In the outdoor half of a cabinet cooler, in rain and at up to 75 °C, this plate carries the right end of a 6.5 kg condenser and presses on a foam seal, so that air leaves only through the fins. Measured from the lower of two M4 nuts, 770 mm apart in brackets that face backward, the coil's end lies 14 mm inward; its tubes, expanded to 8.3 mm, stand in two rows of thirty, 13.2 and 34.8 mm behind the brackets' face, starting 16.25 and 28.75 mm up at 25 mm pitch. The outer panel carries 8 mm foam whose free face is 42.8 mm behind the brackets' face, to be squeezed by about a third, the case's side is 30.8 mm outward, and 2,000 plates are needed a year.

An angle is enough: one face for the tubes, one for the screws. I make it 786 mm tall, 8 mm past each screw, from 1.2 mm galvanised sheet that stands up to rain.

The tube face is 45.5 mm deep. Its plain back edge sinks 2.7 mm into the 8 mm foam, a third, and seals along the coil's whole end without a flange of its own.

The front flange is 22 mm wide and points away from the fins. It lies on the brackets, so the coil can be screwed on from behind, and it keeps the long strip from bowing. Two screws share half the coil, about 32 N. Their holes are 5.5 mm, which gives an M4 screw 0.75 mm each way for the brackets' tolerance and for the 0.4 mm that the copper tubes grow when hot.

The sixty tube holes are 8.2 mm within 0.05, smaller than the expanded tubes, so these grip. At 2,000 a year a laser and a press brake do it without special tools.

CAD program (CadQuery, mm):

```python
"""Right condenser plate.

x runs outward, y backward and z up. The lower nut lies at x = 222, z = 355, and the brackets' face at y = 180.
"""

from math import radians, sin
import cadquery as cq

SHEET = 1.2  # every bend has an inside radius of one thickness
M4_LOOSE = 5.5
SCREW_LAND = 8
DEPTH = 232
EXPANDED_D = 8.3
COLLAR_D = EXPANDED_D - 0.1  # the holes of fins and end plates as made; the tubes stretch them when they are expanded
TUBE_PITCH = 25
ROW_PITCH = TUBE_PITCH * sin(radians(60))
COIL_X = (-186, 208)  # between the end plates
COND_Y = DEPTH - 28
COND_ROWS = 2
COND_TUBES = 30
COND_Z = (365, 365 + COND_TUBES * TUBE_PITCH)
COND_FRONT, COND_BACK, COND_EAR = COND_Y - 24, COND_Y + 21.5, 18
COND_SCREW_XS, COND_SCREW_ZS = (-208, 222), (COND_Z[0] - 10, COND_Z[1] + 10)
STAY_Z = COND_Z[0] - COND_EAR


def cond_tube(row, k):
    return COND_Y + (row - (COND_ROWS - 1) / 2) * ROW_PITCH, COND_Z[0] + (k + 0.25 + row % 2 / 2) * TUBE_PITCH


x = COIL_X[1]
flange_end = COND_SCREW_XS[1] + SCREW_LAND

# The bent sheet, seen from above
plate = (
    cq.Workplane("XY", origin=(0, 0, STAY_Z))
    .moveTo(x, COND_BACK)
    .lineTo(x, COND_FRONT + 2 * SHEET)
    .tangentArcPoint((x + 2 * SHEET, COND_FRONT), relative=False)
    .lineTo(flange_end, COND_FRONT)
    .lineTo(flange_end, COND_FRONT + SHEET)
    .lineTo(x + 2 * SHEET, COND_FRONT + SHEET)
    .tangentArcPoint((x + SHEET, COND_FRONT + 2 * SHEET), relative=False)
    .lineTo(x + SHEET, COND_BACK)
    .close()
    .extrude(COND_Z[1] + COND_EAR - STAY_Z)
)

tube_holes = (
    cq.Workplane("YZ", origin=(x, 0, 0))
    .pushPoints([cond_tube(r, k) for r in range(COND_ROWS) for k in range(COND_TUBES)])
    .circle(COLLAR_D / 2)
    .extrude(SHEET)
)

screw_holes = (
    cq.Workplane("XZ", origin=(0, COND_FRONT + SHEET, 0))
    .pushPoints([(COND_SCREW_XS[1], z) for z in COND_SCREW_ZS])
    .circle(M4_LOOSE / 2)
    .extrude(SHEET)
)

result = plate.cut(tube_holes).cut(screw_holes)
```
